Each phase of a 16 A, 400 V plug-in box needs a contact that slides onto a live copper bar and feeds a 2.5 mm² lead. We use 30,000 a year.

The bar is 3 mm thick and comes up the middle of an insulating pocket, 14 mm across the bar's thickness and 13.4 along its width. The pocket's collar is the datum: the contact rests on it and is held down from above with 0.1 mm of play. The pocket is 32 mm deep below it, and the bar's edge stops 11.6 mm below it. The collar has a notch 6.7 wide on both sides, in line with the bar's width, and its walls end 8.8 from the middle. The lead arrives on one of these sides with a standard receptacle for a 6.3 x 0.8 tab.

Press on each face of the bar with 8 to 25 N, and wipe it for 8 to 15 mm. The bar may arrive slightly off centre.

One strip can be spring, conductor and terminal at once: phosphor bronze, 0.8 mm, stamped in a progressive die and silver-plated for the sliding face.

It is bent into a fork 12 mm wide. The legs run from an 11 mm bridge to a 0.4 mm gap some 21 mm below the collar, so the bar wipes nearly 10 mm. The bar opens each leg by 1.3 mm. With the bridge bending too, F = EIδ/(L³/3 + bL²/2) ≈ 12 N, at about 200 MPa in the leg. The tips flare 20° to a mouth 6.4 mm wide, which catches a bar that is off centre. Inner bend radii are twice the thickness.

The tab is 6.3 x 0.8 with a detent hole for the receptacle. Beside the hole 3.7 mm² is left, which carries 4.3 A/mm². A short tail opposite rests in the other notch, so the fork is held on both sides when it is pulled.

The model, in OpenSCAD:

```openscad
// Plug contact.

$fn = 96;

STRIP_T = 0.8;
FORK_W = 12;
FORK_SPAN = 11;
FORK_GAP = 0.2;
FORK_LEG = 22.5;
FORK_TIP = 9;
FORK_FLARE = 20;
BEND_RATIO = 2;  // inner radius to thickness
// quick-connect tab 6.3 x 0.8, IEC 61210
TAB_W = 6.3;
TAB_L = 12;
TAIL_L = 3;
DETENT_D = 1.7;
DETENT_BACK = 4.5;

function mirrored(points) = [for (i = [len(points) - 1:-1:0]) [-points[i].x, points[i].y]];

// Middle line of a fork, from one flared tip over the bridge to the other.
function fork_line(lead, t) =
    let (
        leg = FORK_LEG + lead,
        half = (FORK_SPAN + t) / 2,
        waist = (FORK_GAP + t) / 2,
        low = t / 2 - leg * cos(asin((half - waist) / leg)),
        right = [
            [half, t / 2],
            [waist, low],
            [waist + FORK_TIP * sin(FORK_FLARE), low - FORK_TIP * cos(FORK_FLARE)]
        ]
    )
    concat(mirrored(right), right);

function normal(heading) = [-sin(heading), cos(heading)];

// One side of a strip: the line with its corners bent to radius r, moved to its left by side.
function strip_side(line, r, side) =
    let (
        n = len(line) - 1,
        h = [for (i = [0:n - 1]) atan2(line[i + 1].y - line[i].y, line[i + 1].x - line[i].x)]
    )
    [
        line[0] + side * normal(h[0]),
        for (i = [1:n - 1])
            let (
                turn = h[i] - h[i - 1],
                k = sign(turn),
                centre = line[i] + k * r * (normal(h[i - 1]) + normal(h[i])) / (1 + cos(turn)),
                steps = ceil($fn * abs(turn) / 360)
            )
            for (j = [0:steps])
                centre + (side - k * r) * normal(h[i - 1] + turn * j / steps),
        line[n] + side * normal(h[n - 1])
    ];

module strip(line, r, t) {
    left = strip_side(line, r, t / 2);
    right = strip_side(line, r, -t / 2);
    polygon(concat(left, [for (i = [len(right) - 1:-1:0]) right[i]]));
}

TAB_END = FORK_W / 2 + TAB_L;
LIVE_TAB = [[TAB_W / 2, TAB_END - 1], [TAB_W / 2 - 1, TAB_END]];
LIVE_HOLE = [TAB_END - DETENT_BACK, DETENT_D];

module contact(lead, t, tab, hole_at, hole_d) {
    rotate([90, 0, 0])
        linear_extrude(height = FORK_W, center = true)
            strip(fork_line(lead, t), (BEND_RATIO + 0.5) * t, t);

    right = concat([[TAB_W / 2, -FORK_W / 2 - TAIL_L]], tab);
    linear_extrude(height = t)
        difference() {
            polygon(concat(right, mirrored(right)));
            translate([0, hole_at])
                circle(d = hole_d);
        }
}

contact(0, STRIP_T, LIVE_TAB, LIVE_HOLE[0], LIVE_HOLE[1]);
```
